Each end of a 5 A, 5.5 kV cartridge fuse needs a contact that a spring clip can grip. The clip wants a plain cylinder, 25.4 ± 0.2 mm across and 30 ± 0.5 mm long, and is centred 15 mm from the closed end. Underneath sits a copper cap, 24.28 ± 0.03 mm outside, with a 1.5 mm corner radius at its flat end and a straight wall for the next 21 mm; the contact must seat on that end and stay on against arc pressure of about 6 MPa, with no mark on its outside. It lives in a dry cubicle at 40 °C, is handled at every change, and 60,000 are needed a year.

With no crimp, screw or solder allowed to show, a press fit has to do the holding and carry the current. The contact is a plain cup drawn from 0.61 mm copper in three stages with an anneal, then nickel plated to keep the clip's contact face clean.

The last draw sizes the bore to measure 24.18 ± 0.03 mm once plated, so it is 0.04 to 0.16 mm tight on the cap. At the tight end the wall stretches by up to 0.16 / 24.18 = 0.66% and yields, which evens out the grip. Pressed on, it measures about 25.5 mm, still inside the clip's limit.

The outer edge has a 2 mm radius, which leaves 1.39 mm inside. That is smaller than the cap's 1.5 mm corner, so the floor seats flat on the cap. Friction is estimated to hold 2.7 to 4.6 kN; 6 MPa on the floor gives 2.8 kN, so a pressure test must prove it.

The model, in FreeCAD:

```python
"""Ferrule."""

import FreeCAD as App
import Part
from FreeCAD import Vector

FERRULE_D, FERRULE_L, FERRULE_R = 25.4, 30, 2
FERRULE_T = 0.61  # stock gauge
diameter = FERRULE_D
length = FERRULE_L
wall = FERRULE_T
radius = FERRULE_R


def rounded_cylinder(r, z, fillet):
    """Cylinder from z up to the open end, with its bottom edge rounded."""
    body = Part.makeCylinder(r, length - z, Vector(0, 0, z))
    bottom = [e for e in body.Edges if abs(e.CenterOfMass.z - z) < 1e-4]
    return body.makeFillet(fillet, bottom)


shell = rounded_cylinder(diameter / 2, 0, radius)
cavity = rounded_cylinder(diameter / 2 - wall, wall, radius - wall)

result = shell.cut(cavity)
Part.show(result)
```
